- A dog drops a tennis ball, 48 to 50 mm, anywhere into this bowl, and it must roll to the drop shaft. The bowl also serves as the launcher's carrying handle.
- Datum: floor, body centre; mm; rear is +y.
- Upper shell: oval opening 174 wide, from y −68 to 78, edge at z 233. A ledge at z 227 runs round inside it.
- Drop shaft: socket 60.2 across, centred at y −5, with its seat just under z 178.
- Lower shell: four towers end at z 206, at (±77, 6) and (±57, 48), with 3.3 holes.
- Screws, for towers and cup: tapping, 2.9 x 9.5, through 2 mm seats.
- Handle cup: hangs below, inside 75 x 36, centred at y 57. Its ears reach z 215 at (±43, 50.5).
- Four fingers hook the bowl from inside the cup and pull 40 N upward at y 64, z 224.
- Wet, gritty, wiped clean. 50,000 a year.

The hard part is a finger opening that must not catch the ball. The slot is about 66 x 20 mm in plan and lies in the rear slope, where it measures 24 mm down the slope. A 48 mm ball leaves it only if the slope exceeds asin(12/24) = 30°, or about 32° with the edge rounded. The bowl therefore makes much of its rise across the slot, at about 34°, and is flatter before and behind.

ABS, injection moulded, gives the smooth double-curved face in one piece. The wall is 2 mm. A collar 1.8 mm thick hangs round the slot, stiffens the edge that takes the 40 N and gives the fingers depth to pull on. The slot's upper edge is rounded by 1 mm. The fingers pull on the collar's lower edge, which, left plain, would meet them at the rear with a sharp corner of about 57°. Both its corners are therefore rounded by 0.8 mm, all round the slot, which takes 1.6 of the collar's 1.8 mm.

A skirt round the rim stands on the shell's ledge, and the throat ends in the shaft's socket with 0.6 mm of play a side. Six bosses under the bowl take tapping screws from below: four for the towers and two for the cup.

The model, in CadQuery:

```python
"""Funnel."""

import cadquery as cq
from math import cos, prod, radians, sin, tan

WALL = 2  # bowl and throat
THIN = 1.8  # collar
RIB_DRAFT = 0.6  # degrees
BOSS = 6.2
PILOT = 2.3
GRIP = 7  # a tapping screw's length in its boss
SKIN = [(0, 137, 135, 124, 3.8), (80, 134, 128, 119, 2.5), (160, 116, 111, 109, 2), (240, 75, 86, 96, 2)]
REAR_FULLNESS = 2.2
STATIONS = [120 + 7.5 * k for k in range(48)]  # degrees round the body
RIM_Z, RIM_WIDE, LEDGE_Z = 233, 10, 227  # inner edge of the rolled rim, and the ledge for the funnel
SKIRT_INSET = RIM_WIDE + 0.45  # leaves the funnel 0.3 a side in the rim
THROAT_Y, THROAT_R, THROAT_Z = -5, 27.5, 178
KNEE_Z, KNEE_RISE = 204, 6  # the bowl runs in to this height, and that much higher in front of the handle
BANK, BANK_FROM, BANK_TO = 0.45, 0.34, 0.8  # the share of its rise that the bowl adds to an even slope across the handle slot, and where: about 34 degrees in all, so that no ball seats in the slot
SLOT_Y, SLOT_W, SLOT_L, SLOT_R, SLOT_BLEND = 54, 66, 20, 6, 1
COLLAR_Z, COLLAR_SLOPE, COLLAR_BLEND = 215, 30, 0.8  # lower edge of the slot's collar, rounded for the fingers
CUP_SEAT = 215
CUP_SCREWS = [(-43, 50.5), (43, 50.5)]
SIDE_TOWER = (77, 6)
REAR_TOWER = (57, 48)
TOWER_TOP = 206


def through(rows, at, column=1):
    """The smooth curve through a table's rows."""
    return sum(r[column] * prod((at - o[0]) / (r[0] - o[0]) for o in rows if o is not r) for r in rows)


def eased(t):
    """From 0 to 1, level at both ends."""
    t = min(max(t, 0), 1)
    return t * t * (3 - 2 * t)


def skin_radius(angle, z):
    c, s = cos(radians(angle)), sin(radians(angle))
    long, n = (through(SKIN, z, 1), through(SKIN, z, 4)) if s < 0 else (through(SKIN, z, 2), REAR_FULLNESS)
    return (abs(c / through(SKIN, z, 3)) ** n + abs(s / long) ** n) ** (-1 / n)


def skin_point(angle, z):
    r = skin_radius(angle, z)
    return cq.Vector(r * cos(radians(angle)), r * sin(radians(angle)), z)


def ring(z, inset=0, lift=0):
    """Points round the body: on the skin at height z, set in by a wall of that thickness, then lifted straight up."""
    points = []
    for angle in STATIONS:
        along = skin_point(angle + 0.1, z) - skin_point(angle - 0.1, z)
        up = skin_point(angle, z + 1) - skin_point(angle, z - 1)
        normal = along.cross(up).normalized()
        level_part = cq.Vector(normal.x, normal.y, 0)
        points.append(skin_point(angle, z) - level_part * (inset / level_part.Length ** 2) + cq.Vector(0, 0, lift))
    return points


def scaled(points, factor, z=None):
    return [cq.Vector(p.x * factor, p.y * factor, p.z if z is None else z) for p in points]


def closed_curve(points):
    spline = cq.Edge.makeSpline(points, periodic=True, parameters=list(range(len(points) + 1)))
    return cq.Wire.assembleEdges([spline])


def skinned(curves, closed):
    """The solid within the faces that join these lists of curves, in their order."""
    steps = [
        [a[-1], b[0]]
        for a, b in zip(curves, curves[1:] + curves[:closed])
        if (a[-1].startPoint() - b[0].startPoint()).Length > 1e-6
    ]
    faces = [
        cq.Face.makeRuledSurface(band[0].Edges()[0], band[1].Edges()[0])
        for band in curves + steps
        if len(band) == 2
    ]
    faces += [
        f
        for band in curves
        if len(band) > 2
        for f in cq.Solid.makeLoft(band).Faces()
        if f.geomType() != "PLANE"
    ]
    if not closed:
        faces += [cq.Face.makeFromWires(curves[0][0]), cq.Face.makeFromWires(curves[-1][-1])]
    return cq.Solid.makeSolid(cq.Shell.makeShell(faces))


def lofted(*bands, closed=False, start=0):
    """A solid lofted smoothly through each list of rings, and straight from one list to the next; its ends are flat, or it closes on itself."""
    curves = [[closed_curve(r[start:] + r[:start]) for r in band] for band in bands]
    solid = skinned(curves, closed)
    if solid.Volume() > 0:
        return solid
    # inside out, so built again from the other end
    return skinned([band[::-1] for band in curves[::-1]], closed)


def post(d, z0, z1, draft):
    """A round boss or hole, d across at z0, that narrows toward z1."""
    long = z1 - z0
    cone = cq.Solid.makeCone(d / 2, d / 2 - long * tan(radians(draft)), long, cq.Vector(0, 0, z0))
    return cone.moved(cq.Location(cq.Vector(0, 0, 0), cq.Vector(0, 0, 1), 180))


def pilot(mouth, end):
    """The hole for a tapping screw, drafted, and of its nominal size where the thread grips."""
    return post(PILOT + GRIP * tan(radians(RIB_DRAFT)) / 2, mouth, end, RIB_DRAFT)


def slab(w, h, z0, z1, r, draft):
    """A block or pocket, w by h at z0 with corners of radius r, that narrows toward z1."""
    less = abs(z1 - z0) * tan(radians(draft))
    wide = cq.Sketch().rect(w, h).vertices().fillet(r)
    narrow = cq.Sketch().rect(w - 2 * less, h - 2 * less).vertices().fillet(r - less)
    return (
        cq.Workplane("XY", origin=(0, 0, z0))
        .placeSketch(wide, narrow.moved(cq.Location(cq.Vector(0, 0, z1 - z0))))
        .loft(ruled=True)
    )


def both_sides(*places):
    return [(side * p[0], p[1]) for p in places for side in (-1, 1)]


COLLAR = cq.Plane(
    origin=(0, SLOT_Y, COLLAR_Z),
    xDir=(1, 0, 0),
    normal=(0, -sin(radians(COLLAR_SLOPE)), cos(radians(COLLAR_SLOPE))),
)
TOWERS = both_sides(SIDE_TOWER, REAR_TOWER)


def bowl(under=0):
    """Rings of the funnel from its throat to its edge, that far under its face: throat, flare and bowl."""
    columns = []
    for edge in ring(RIM_Z, SKIRT_INSET + 0.05):
        way = cq.Vector(edge.x, edge.y - THROAT_Y, 0)
        rear = max(way.normalized().y, 0) ** 4
        run, low = way.Length - THROAT_R - 0.6, KNEE_Z + KNEE_RISE * rear

        def dish(u):
            t = u / run
            plain = t * (0.9 + 0.1 * t)
            banked = (1 - BANK) * t + BANK * eased((t - BANK_FROM) / (BANK_TO - BANK_FROM))
            return cq.Vector(0.6 + u, low + (RIM_Z - low) * (plain * (1 - rear) + banked * rear), 0)

        start, knee, end = cq.Vector(0.4, low - 13, 0), dish(0), dish(11)

        def flare(t):
            return start * (1 - t) ** 2 + knee * (2 * t * (1 - t)) + end * (t * t)

        last = run - 1.6 * under
        line = [(cq.Vector(0, THROAT_Z, 0), cq.Vector(0, 1, 0))]
        line += [(flare(k / 4), flare(k / 4 + 0.01) - flare(k / 4 - 0.01)) for k in range(5)]
        for k in range(1, 8):
            u = 11 + (last - 11) * k / 7
            line.append((dish(u), dish(u + 0.1) - dish(u - 0.1)))
        section = [p + cq.Vector(t.y, -t.x, 0).normalized() * under for p, t in line]
        columns.append([cq.Vector(0, THROAT_Y, p.y) + way.normalized() * (THROAT_R + p.x) for p in section])
    rings = [list(r) for r in zip(*columns)]
    return [rings[:2], rings[1:6], rings[5:]]


def under_bowl():
    """All that lies below the middle of the funnel's wall."""
    bands = bowl(WALL / 2)
    edge = ring(RIM_Z, SKIRT_INSET + 0.7, lift=LEDGE_Z - RIM_Z + 0.3)
    rim = bands[0][0]
    mouth = [cq.Vector(p.x * 0.9, THROAT_Y + (p.y - THROAT_Y) * 0.9, THROAT_Z + 0.3) for p in rim]
    return lofted(
        [mouth],
        [scaled(rim, 1, THROAT_Z + 0.3), bands[0][1]],
        *bands[1:],
        [edge],
        [scaled(edge, 2.6)],
        [scaled(edge, 2.6, 140)],
        start=2,
    )


def handle_slot(grow=0):
    block = slab(SLOT_W + 1.6 + 2 * grow, SLOT_L + 1.6 + 2 * grow, 240, 199, SLOT_R + 0.8 + grow, 3)
    return block.translate((0, SLOT_Y, 0))


def nearest_face(body, point):
    spot = cq.Vertex.makeVertex(*point)
    return min(body.faces().vals(), key=lambda f: f.distance(spot))


def make_funnel():
    skirt = [[ring(RIM_Z, inset, lift=LEDGE_Z - RIM_Z)] for inset in (SKIRT_INSET, SKIRT_INSET + 1.4)]

    # collar round the handle slot
    below = handle_slot(THIN).intersect(cq.Workplane(COLLAR).rect(200, 200).extrude(60))
    for places, z in ((TOWERS, TOWER_TOP), (CUP_SCREWS, CUP_SEAT)):  # screw bosses
        spots = cq.Workplane("XY").pushPoints(places)
        below = below.union(spots.eachpoint(post(BOSS - 0.6, z, RIM_Z, -RIB_DRAFT)))
        below = below.cut(spots.eachpoint(pilot(z, RIM_Z)))
    below = below.intersect(cq.Workplane(obj=under_bowl()))

    shell = lofted(*bowl(), *skirt, *[band[::-1] for band in bowl(WALL)[::-1]], closed=True)
    funnel = cq.Workplane(obj=shell).union(below).cut(handle_slot())

    face = nearest_face(funnel, (0, SLOT_Y + SLOT_L / 2 + 6, RIM_Z))
    edges = min(face.Wires(), key=lambda w: w.Length()).Edges()
    funnel = funnel.newObject(edges).fillet(SLOT_BLEND).clean()

    # both corners of the collar's lower edge
    edges = nearest_face(funnel, (SLOT_W / 2, SLOT_Y, COLLAR_Z)).Edges()
    return funnel.newObject(edges).fillet(COLLAR_BLEND).clean()


result = make_funnel()
```
